A wheel's suspension arm is a flat box: a 19 mm plate outboard, a 6.35 mm cheek inboard, and a side wall along each of its two long edges. Design the side wall.

- Plate and cheek lie 31.75 mm apart. Both are structural steel, and everything is welded.
- Datum: the plate's corner at the pivot end. The long edge runs straight from 39 to 511 mm from it, and is rounded off beyond.
- The wall stands inside the edge, and a weld bead must fit beside it on the plate.
- The overhung wheel twists the box by 2.6 kN m. At the narrow end that becomes a shear of about 270 N per mm of length in each wall.
- Indoors; painted after welding.
- Two walls per arm and four arms per vehicle make 96 a year.

A side wall of a twisted box works in shear, so it needs thickness and an unbroken length, but no shape. Flat bar of 31.75 x 6.35 mm does it: the bar's width is exactly the gap between plate and cheek, and no edge has to be machined.

At 270 N/mm the 6.35 mm wall bears 270 / 6.35 = 43 MPa of shear. Structural steel S355 yields in shear at about 200, so the margin covers shocks and the welds' notches. It also matches the plates that it is welded to.

I saw it to 470 mm, which fills the 472 mm of straight edge. A longer bar would run out over the rounded corners and leave no ledge for the bead. Both ends are cut square, and there are no holes, so one bar serves either edge of any arm.

The model, in FreeCAD:

```python
"""Swing rib: the side wall, stood on end. The origin is the middle of one sawn end, not the plate's corner; z runs along the edge, and x across the gap between plate and cheek."""

import FreeCAD as App
import Part
from FreeCAD import Vector

PL6 = 6.35
SWING_BOX = 31.75
SWING_RIB = 470

result = Part.makeBox(SWING_BOX, PL6, SWING_RIB, Vector(-SWING_BOX / 2, -PL6 / 2, 0))
Part.show(result)
```
